- Purpose: carries a motor's magnet rotor on a hollow shaft, at 3,030 rpm and up to 1.9 N·m.
- Datum: the front face of the rear ball bearing, z = 0.
- Bearing's inner ring: 20 bore, 23.8 across its face. Its outer ring must not be touched.
- Shaft: 20.98 seat, a 25 shoulder at z 11.5, and a 2 × 2 × 6 key centred at z 7.25 that stands 0.8 out of the seat.
- An axial clamp of about 1.3 kN runs from the bearing through this part to the shoulder.
- Rotor ring: 38 bore, from z −2.5 to 10.5.
- A fixed housing collar, 36 outside and 29 inside, reaches up to z 1 inside the rotor.
- The fixed wall in front begins at z 13.5.
- Quantity: 2,000 a year.

This piece is a spacer and a wheel in one. Loads are small, so 6061-T6 will do: the key sees 1,900 / 10.5 = 181 N, about 57 MPa on its straight 4 mm.

A slim nose, 25 across, passes through the housing's collar with 2 mm to spare. Its 0.6 chamfer brings the contact down to 23.8, so it presses on the inner ring alone. At z 3, safely past the collar, the hub widens to 37.96 and carries the rotor ring for 6.7 mm between the chamfers, with 0.02 a side for adhesive. A 40 collar, 1 mm thick, stops the ring at its proper height.

The hub is 11.5 long and fills the whole space between bearing and shoulder, so the clamp force passes straight through it.

It is turned from bar. Six 4.5 holes then take out weight, and the keyway is broached right through, which the open bore allows.

The part in build123d (millimetres):

```python
"""Rotor hub."""

from math import cos, radians, sin
from build123d import *

HEAD_H = 1.5
COVER_H = 25
Z_COVER = HEAD_H
Z_HOUSING = Z_COVER + COVER_H
GLUE_PLAY = 0.04
LEAD = 0.3
BREAK = 0.2
PILOT_H = 1.5
B6804 = (20, 32, 7)
STACK_H = 12
Z_STATOR = Z_HOUSING + 5.5
ROTOR_BORE_D = 38
ROTOR_H = STACK_H + 1
Z_ROTOR = Z_STATOR - (ROTOR_H - STACK_H) / 2
HUB_BORE_D, HUB_NOSE_D, HUB_COLLAR_D, HUB_H = 21, 25, 40, 8.5
Z_HUB = Z_ROTOR + ROTOR_H + 1 - HUB_H
HUB_HOLE_D, HUB_HOLE_PCD, HUB_HOLE_ANGLES = 4.5, 31.5, range(30, 360, 60)
KEY_W = 2
KEY_HUB_H = 1
Z_FLOOR = Z_HOUSING - PILOT_H
RETAINER_T = 2
Z_REAR_BEARING = Z_FLOOR + RETAINER_T
Z_REAR_SHOULDER = Z_REAR_BEARING + B6804[2]
ROUND = "round"
HUB = dict(
    bore=[(HUB_BORE_D, Z_HUB + HUB_H, LEAD), (HUB_BORE_D, Z_REAR_SHOULDER, BREAK)],
    outside=[(HUB_NOSE_D, Z_REAR_SHOULDER, 0.6), (HUB_NOSE_D, Z_HUB), (ROTOR_BORE_D - GLUE_PLAY, Z_HUB, 0.5), (ROTOR_BORE_D - GLUE_PLAY, Z_ROTOR + ROTOR_H),
             (HUB_COLLAR_D, Z_ROTOR + ROTOR_H), (HUB_COLLAR_D, Z_HUB + HUB_H, BREAK)])


def half_section(corners, datum=0):
    """The sketch of a turned piece, with the height datum as its z = 0."""
    if isinstance(corners, dict):
        corners = [corner for run in corners.values() for corner in run]
    with BuildSketch(Plane.XZ) as section:
        Polygon(*[(d / 2, z - datum) for d, z, *_ in corners], align=None)
        for d, z, *edge in corners:
            if edge:
                corner = section.vertices().sort_by_distance((d / 2, z - datum))[0]
                (fillet if ROUND in edge else chamfer)(corner, edge[0])
    return section.sketch


def on_circle(pcd, angles):
    return [(pcd / 2 * cos(radians(a)), pcd / 2 * sin(radians(a))) for a in angles]


def places(pcd, angles, z=0, from_below=False):
    """Places on a bolt circle, facing up or down."""
    return [Pos(x, y, z) * Rot(180 * from_below, 0, 0) for x, y in on_circle(pcd, angles)]


with BuildPart() as hub:
    revolve(half_section(HUB, Z_REAR_SHOULDER), Axis.Z)
    with Locations(places(HUB_HOLE_PCD, HUB_HOLE_ANGLES)):
        Hole(HUB_HOLE_D / 2)
    Box(HUB_BORE_D / 2 + KEY_HUB_H, KEY_W, Z_HUB + HUB_H - Z_REAR_SHOULDER, align=(Align.MIN, Align.CENTER, Align.MIN), mode=Mode.SUBTRACT)

result = hub.part
```
